We need the lower half of a gearbox that sits over a steaming pot, 3,000 a year. Measure from the output shaft's axis and the case's underside. A lid 64 × 120 mm, centred 27.5 mm forward, closes it at height 38 with four 3.5 mm screws at 26.5 mm either side, 27 mm back and 82 mm forward. Three 5 × 35 mm steel pins stand at (-10.35, -60.1), (10.35, -60.1) and (0, -34.5), starting at height 2.5; their gears run from heights 23, 16.5 and 8. The largest wheel is 55.4 mm across, on the output axis. That 8 mm shaft needs a 12 mm bush, 8 mm long with a 16 × 2 mm flange whose top is at 8.6, and below it a 14 × 4 mm lip seal. Underneath is an aluminium plate with a 19.5 mm recess, 3.7 mm deep, and four screws 22 mm either side, 28 and 68 mm forward. The bush takes about 210 N sideways, from paddle and gear together. Inside it reaches 80 °C.

Pins, bush and seal must keep their places at 80 °C, and the box must insulate the shaft from the motor. Flame-retardant nylon with 30% glass does both, and one moulding provides every seat.

Walls are 2.5 mm with 0.8° of draft, which leaves the 55.4 mm wheel more than 1 mm a side. Each pin stands in a 9 mm boss that rises to its gear's lower face, so the boss also carries the gear. The sockets are 0.04 mm under size.

The bush's seat is 0.09 mm under size in a boss with 2.5 mm of wall; 210 N over the 12 × 6 mm below the flange is only 2.9 MPa. The seal sits in a spigot 5 mm long that enters the plate's recess. Four feet hold the rest of the case 1.5 mm off the plate.

The corner blocks for the lid's screws are cored from above and below, as solid ones would sink and warp. The mould parts at the rim, with no undercuts.

The model, in CadQuery:

```python
"""Gear case."""

from math import radians, sqrt, tan
import cadquery as cq

FLOOR_EDGE = 0.6
BOX_W, BOX_L, BOX_Y, BOX_R, WALL, DRAFT = 64, 120, -27.5, 3.5, 2.5, 0.8
FEET_H = 1.5
CASE_H = 38
SCREW_IN = 5.5
SCREW_BLOCK = 9.3
PILOT = 2.8
BOSS_D = 7.5
MOUNTS = [(x, y) for x in (-22, 22) for y in (-28, -68)]
PINION_TEETH = 15
WHEEL_TEETH = 54
MODULES = (0.5, 0.6, 0.8, 1)
PINION_Z = [(28.5, 35), (23, 28.5), (16.5, 23.5), (8, 17)]
WHEEL_Z = [(28.5, 31.5), (23.5, 27), (17, 22), (8.6, 15.6)]
POST_D = 5
POST_BOSS = 9
PRESS_FIT = 0.04
MOULDED_FIT = 0.09
SHAFT_D = 8
BUSH_D, BUSH_L, BUSH_FLANGE = 12, 8, 2  # ISO 2795 bush 8 x 12 x 8 with a 16 x 2 flange
SEAL_D = 14
SEAL_H = 4
SPIGOT_H = 5
CORNERS = [(i * (BOX_W / 2 - SCREW_IN), BOX_Y + j * (BOX_L / 2 - SCREW_IN)) for i in (-1, 1) for j in (-1, 1)]
SPANS = [m * (PINION_TEETH + WHEEL_TEETH) / 2 for m in MODULES]
IDLER_X = SPANS[1] / 2
IDLER_Y = -SPANS[3] - sqrt(SPANS[2] ** 2 - IDLER_X**2)
MOTOR_Y = IDLER_Y + sqrt(SPANS[0] ** 2 - IDLER_X**2)
AXES = [(0, MOTOR_Y), (-IDLER_X, IDLER_Y), (IDLER_X, IDLER_Y), (0, -SPANS[3]), (0, 0)]
BUSH_Z = WHEEL_Z[3][0] - BUSH_L


def drafted(plan, z, height, edge):
    """A plan at z, drawn out by height with walls that lean in; edge rounds the far end."""
    return (
        cq.Workplane("XY", origin=(0, BOX_Y, z))
        .placeSketch(plan)
        .extrude(height, taper=DRAFT)
        .faces(">Z" if height > 0 else "<Z")
        .edges()
        .fillet(edge)
    )


def posts(points, z, d, height, angle=0.5):
    """Drafted bosses from z, d across at the tip; they hang down if the height is negative."""
    root = d / 2 + abs(height) * tan(radians(angle))
    cones = [
        cq.Solid.makeCone(root, d / 2, abs(height), cq.Vector(x, y, z), cq.Vector(0, 0, height))
        for x, y in points
    ]
    return cq.Workplane(obj=cq.Compound.makeCompound(cones))


def bore(at, z, d, length):
    """A straight cylinder up from z."""
    return cq.Workplane("XY", origin=(*at, z)).circle(d / 2).extrude(length)


def socket(at, z, d, depth, seat=5):
    """A blind hole from its floor: a straight seat, then draft toward the mouth."""
    return bore(at, z, d, seat).union(posts([at], z + depth, d + 0.1, seat - depth))


def box_plan(inset, notch=0, inside=3, outside=1.2):
    """The housing's outline, inset; notch takes a square out of each corner."""
    if not notch:
        return cq.Sketch().rect(BOX_W - 2 * inset, BOX_L - 2 * inset).vertices().fillet(BOX_R - inset).reset()
    x, y = BOX_W / 2 - notch + 0.1, BOX_L / 2 - notch + 0.1
    return (
        cq.Sketch()
        .rect(BOX_W - 2 * inset, BOX_L - 2 * notch)
        .rect(BOX_W - 2 * notch, BOX_L - 2 * inset)
        .clean()
        .vertices("<X or >X or <Y or >Y")
        .fillet(outside)
        .reset()
        .vertices(cq.selectors.BoxSelector((-x, -y, -1), (x, y, 1)))
        .fillet(inside)
        .reset()
    )


case = drafted(box_plan(0), CASE_H, -CASE_H, edge=1.5)
case = case.cut(drafted(box_plan(WALL, SCREW_BLOCK), CASE_H, WALL - CASE_H, edge=FLOOR_EDGE))

# Inside and underside
case = (
    case.cut(posts(CORNERS, CASE_H, PILOT - 0.1, -14))
    .cut(posts(CORNERS, 0, 4, CASE_H - 16))
    .union(posts(MOUNTS, 0, BOSS_D, 11))
    .union(posts(MOUNTS, 0, BOSS_D, -FEET_H, 3))
    .cut(posts(MOUNTS, -FEET_H, PILOT - 0.1, 10.5))
)
for at, (low, _) in zip(AXES[1:4], PINION_Z[1:]):
    case = case.union(posts([at], 0, POST_BOSS, low))
    case = case.cut(socket(at, WALL, POST_D - PRESS_FIT, low - WALL))
case = case.union(posts([(0, 0)], 0, BUSH_D + 2 * WALL, BUSH_Z + BUSH_L - BUSH_FLANGE, 1))
case = case.union(posts([(0, 0)], 0, SEAL_D + 2 * WALL, -SPIGOT_H, 1))
for d, z, length in ((SEAL_D, -SPIGOT_H, SEAL_H), (BUSH_D, BUSH_Z, BUSH_L)):
    case = case.cut(bore((0, 0), z, d - MOULDED_FIT, length))
case = case.cut(bore((0, 0), -SPIGOT_H, SHAFT_D + 1, 2 * SPIGOT_H))

result = case
```
